A wall must separate the electrics of an indoor vehicle from the wheel wells in front. It keeps out dirt and lets cables through.

Seen along the vehicle, y from the centreline, z from the ground, in mm:
- It is fixed to two 40 x 40 posts at y = ±289, with M4 threads at z = 103 and 223.
- The opening is bounded by side posts at y = ±388.5, the deck at z = 287 and an equipment plate at z = 84. The plate ends at y = ±260; beyond it the opening reaches down to a rail at z = 79.
- Two 40 x 40 rails cross it at y = ±289, z = 247 to 287. Weld beads with 4 mm legs run below them.
- Two lift-out bars, 40 x 20, cross at y = ±90, right under the deck.
- The welded frame may be 3 mm out anywhere. Soft strip can close gaps of up to about 10.
- Three bundles of cables come through at z = 195, y = 0 and ±105, in grommets for a 38 mm hole.
- It is put in from below after the frame is finished, and carries no load.
- One a vehicle, 40 a year.

The frame can be 3 mm out, so I don't try to fit the wall to it. The sheet touches the two posts alone and stays at least 5 mm away from everything else. Soft strip fills the rest.

That gives an outline of 767 x 196 mm. Four notches in its top edge follow the tubes: two for the rails, 50 mm wide, and two for the lift-out bars, 50 mm wide and 20 deep. Below the rails the gap grows to 9 mm, because the weld beads take 4.

It carries no load, so 1.5 mm aluminium 5052 is enough. It is light to hold up from below and needs no paint. Laser cutting makes outline, notches and grommet holes in one go, and the sheet stays flat.

Three 38 mm holes take the cable grommets.

The four holes for the M4 screws are left out of the laser cut, because there they could miss their threads: a 4.5 mm hole gives an M4 screw 0.25 mm each way, and the posts may be 3 mm out. Hold each sheet in its frame with the gaps even, mark the holes from the posts' threads with pointed M4 set screws, and drill them 4.5 mm.

The lower edge lies at z = 89 over the equipment plate. Carried on straight beyond the plate's ends, it would leave 10 mm above the rail, and 13 with the frame 3 mm out, which is more than the strip can close. So from y = ±265 outward it comes down 3 mm, to z = 86. That leaves 7 mm above the rail, and between 4 and 10 with the frame 3 mm out, which the strip can close.

The model, in build123d:

```python
"""Front bulkhead, notched for the rails and for the two lift-out bars, which are called bearers here.

X is the brief's y, from the centreline, and Y is its z, from the ground. Z = 0 is the middle of the sheet's thickness.
"""

from build123d import *

DECK_W = 860
DECK_Z = 290
DECK_T = 3
SKIN_T = 1.5
HATCH_Y = 289
BEARER_Y = 90
BEARER_WALL = 2
SKIN_LOW_Z = 69
TUBE, TUBE_LOW, TUBE_WALL, TUBE_INNER_R = 40, 20, 4, 2  # the wall gives an M4 screw one diameter of thread
FRAME_Y = DECK_W / 2 - SKIN_T
FRAME_TOP = DECK_Z - DECK_T
FRAME_UNDER = FRAME_TOP - TUBE
LOW_TOP = SKIN_LOW_Z + TUBE_LOW / 2
STRIP_T = 5
MOUNT_Y = 260  # ends of the equipment plate
MOUNT_Z = LOW_TOP + STRIP_T
BULKHEAD_GAP, BULKHEAD_BEAD = 5, 4  # the gap takes the weldment's 3 mm; a fillet weld's leg comes on top of it
BULKHEAD_FOOT = 7  # gap above the rail, beyond the ends of the equipment plate
GROMMET_Y = 105
GROMMET_Z = 195
GROMMET_HOLE = 38


def holes(points, diameter):
    """Round holes in the sketch that is being drawn."""
    with Locations(*points):
        Circle(diameter / 2, mode=Mode.SUBTRACT)


def span(x0, x1, y0, y1, radius, mode=Mode.ADD):
    """A rounded rectangle, by its edges, in the sketch that is being drawn."""
    with Locations(((x0 + x1) / 2, (y0 + y1) / 2)):
        RectangleRounded(abs(x1 - x0), abs(y1 - y0), radius, mode=mode)


def bay_opening(bearers, gap, bottom, bead=0):
    """The bay's section between the side rails, less a gap along the deck and every tube. Under the inner rails, bead leaves room for the posts' fillet welds."""
    edge = FRAME_Y - TUBE - gap
    with BuildSketch(mode=Mode.PRIVATE) as opening:
        span(-edge, edge, bottom, FRAME_TOP - gap, 1)
        for y in (-HATCH_Y, HATCH_Y):
            span(y - TUBE / 2 - gap, y + TUBE / 2 + gap, FRAME_UNDER - gap - bead, FRAME_TOP + TUBE, TUBE_INNER_R + TUBE_WALL, Mode.SUBTRACT)
        for y in bearers:
            span(y - TUBE / 2 - gap, y + TUBE / 2 + gap, FRAME_TOP - TUBE_LOW - gap, FRAME_TOP + TUBE, TUBE_INNER_R + BEARER_WALL, Mode.SUBTRACT)
    return opening.sketch


bearers = [-BEARER_Y, BEARER_Y]

with BuildPart() as part:
    with BuildSketch():
        # The four screw holes are marked from the posts' threads and drilled at fitting
        add(bay_opening(bearers, BULKHEAD_GAP, LOW_TOP + BULKHEAD_FOOT, BULKHEAD_BEAD))
        span(-MOUNT_Y - BULKHEAD_GAP, MOUNT_Y + BULKHEAD_GAP, LOW_TOP, MOUNT_Z + BULKHEAD_GAP, 1, Mode.SUBTRACT)  # over the equipment plate
        holes([(k * GROMMET_Y, GROMMET_Z) for k in (-1, 0, 1)], GROMMET_HOLE)
    extrude(amount=SKIN_T / 2, both=True)

result = part.part
```
